The floor of a dosing robot carries its frame, lift and pumps; 300 a year. From its top's centre, x right, y rear, mm:
- Corner posts stand on it; their outline is 170 x 206 with 25 radius corners.
- M4 threads end on it at posts (±76.5, ±68), column (±5, 0) and manifold (-56, -30 and 53).
- 3 mm dowels reach 4 down from the column at (±11.5, 0) and place the arm.
- M3 holes above: motor bridge (±34.5, 61 and 85), sensor (20, 8 and 30), board bracket (55, -25 and 65).
- Pump clips, M5: (14, -61 and -17). Cable mounts, M2.5: (-21.5, -12), (31, 0).
- 8 mm drain pipes pass at (74, ±35).
- Feet, 3 high, at (±62, ±86).
- A stalled lift presses 80 N down at (0, 73), against the posts.
- Mass up to 1.7 kg; drips of bleach.

Many parts need fixed places on one stiff, flat floor, so I mill it from 8 mm aluminium 6061-T6 plate. That is 276 cm³ x 2.7 = 0.75 kg; steel would weigh 2.2 kg and break the limit.

The M4 screws come from below. Their 4 mm heads would stand past the 3 mm feet, so they sink into counterbores 4.5 deep, with 3.5 mm of plate left above them. Parts held from above get threads cut right through. The column's dowels drop into 3.02 mm holes, 5 deep: a slip fit, so the column lifts off and returns to its place.

For the stalled lift, take only a 40 mm wide strip between the rear posts: 80 x 153/4 = 3,060 N mm, over 40 x 8²/6 = 427 mm³, is 7 MPa. That is far below yield.

The outline follows the posts. The drain holes are 8.1 mm. Bleach attacks bare aluminium, so the plate is polished and nickel-plated, with 0.6 mm chamfers on the outer edges.

The part in build123d (millimetres):

```python
"""Base. The origin is the centre of its underside; its top is z = 8."""

from build123d import *

UP = (0, 0, 1)
DOWN = (0, 0, -1)
RIGHT = (1, 0, 0)
REAR = (0, 1, 0)
HANGING = (Align.CENTER, Align.CENTER, Align.MAX)
SIDES = (-1, 1)
CLEAR = {1.6: 1.8, 2: 2.4, 2.5: 2.9, 3: 3.4, 4: 4.5, 5: 5.5}
BEVEL = 0.6  # on polished edges
DOWEL_SLIP = (3.02, 5)
WIDTH, DEPTH, CORNER = 170, 206, 25
SLAB = 8
ARC_X, ARC_Y = WIDTH / 2 - CORNER, DEPTH / 2 - CORNER
POST_BOSS = (16.5, -10)
POST_SCREWS = [(sx * (ARC_X + POST_BOSS[0]), sy * (ARC_Y + POST_BOSS[1])) for sy in SIDES for sx in SIDES]
LIFT_T = 6
SLIDE_Y = 16
CARRIAGE_H = 10
COLUMN_T = 12
COLUMN_SCREWS = (-5, 5)
COLUMN_Y = SLIDE_Y - CARRIAGE_H - COLUMN_T / 2
COLUMN_DOWELS = [(side * 11.5, COLUMN_Y) for side in SIDES]  # they place the column, and with it the arm
SCREW_Y = 73
BRIDGE_SCREWS = [(sx * 34.5, SCREW_Y + sy * 12) for sx in SIDES for sy in SIDES]
FORK_X = 20
FORK_Y = SLIDE_Y + LIFT_T / 2
FORK_HOLES = (-11, 11)
DRAINS = [(74, side * 35) for side in SIDES]
PIPE_SEAT = (8.1, 2.5)
MANIFOLD_AT = (-56, 28)
MANIFOLD_SCREWS = (-58, 25)
PUMP_X = 14
PUMP_YS = (-82, -38)
CLIP_TAB = 21
BRACKET_SCREWS = [(55, -25), (55, 65)]
MOUNT_THREAD = (2.5, 5.2)
BASE_MOUNTS = [(-21.5, -12), (31, 0)]


def facing(way, points, level=None):
    """Places on a face that looks that way; the level completes points that are given in the face."""
    axis = [abs(part) for part in way].index(1)
    spots = [point if level is None else (*point[:axis], level, *point[axis:]) for point in points]
    return [Plane(spot, x_dir=REAR if axis == 0 else RIGHT, z_dir=way).location for spot in spots]


def bore(d, depth):
    Cylinder(d / 2, depth, align=HANGING, mode=Mode.SUBTRACT)


def bevel(part, *levels):
    for level in levels:
        chamfer(part.faces().filter_by(Plane.XY).group_by(Axis.Z)[level].sort_by(SortBy.AREA)[-1].outer_wire().edges(), BEVEL)


BASE_BOLTS = POST_SCREWS + [(x, COLUMN_Y) for x in COLUMN_SCREWS] + [(MANIFOLD_AT[0], MANIFOLD_AT[1] + y) for y in MANIFOLD_SCREWS]
CLIP_SCREWS, FORK_SCREWS = [(PUMP_X, y + CLIP_TAB) for y in PUMP_YS], [(FORK_X, FORK_Y + y) for y in FORK_HOLES]
BASE_TAPS = {MOUNT_THREAD[0]: BASE_MOUNTS, 3: BRIDGE_SCREWS + FORK_SCREWS + BRACKET_SCREWS, 5: CLIP_SCREWS}

with BuildPart() as base:
    with BuildSketch():
        RectangleRounded(WIDTH, DEPTH, CORNER)
    extrude(amount=SLAB)
    bevel(base, 0, -1)
    with Locations(facing(DOWN, BASE_BOLTS, 0)):
        bore(CLEAR[4], SLAB)
        bore(8, 4.5)
    for d, points in (*BASE_TAPS.items(), (PIPE_SEAT[0], DRAINS)):
        with Locations(facing(UP, points, SLAB)):
            bore(d, SLAB)
    with Locations(facing(UP, COLUMN_DOWELS, SLAB)):
        bore(*DOWEL_SLIP)

result = base.part
```
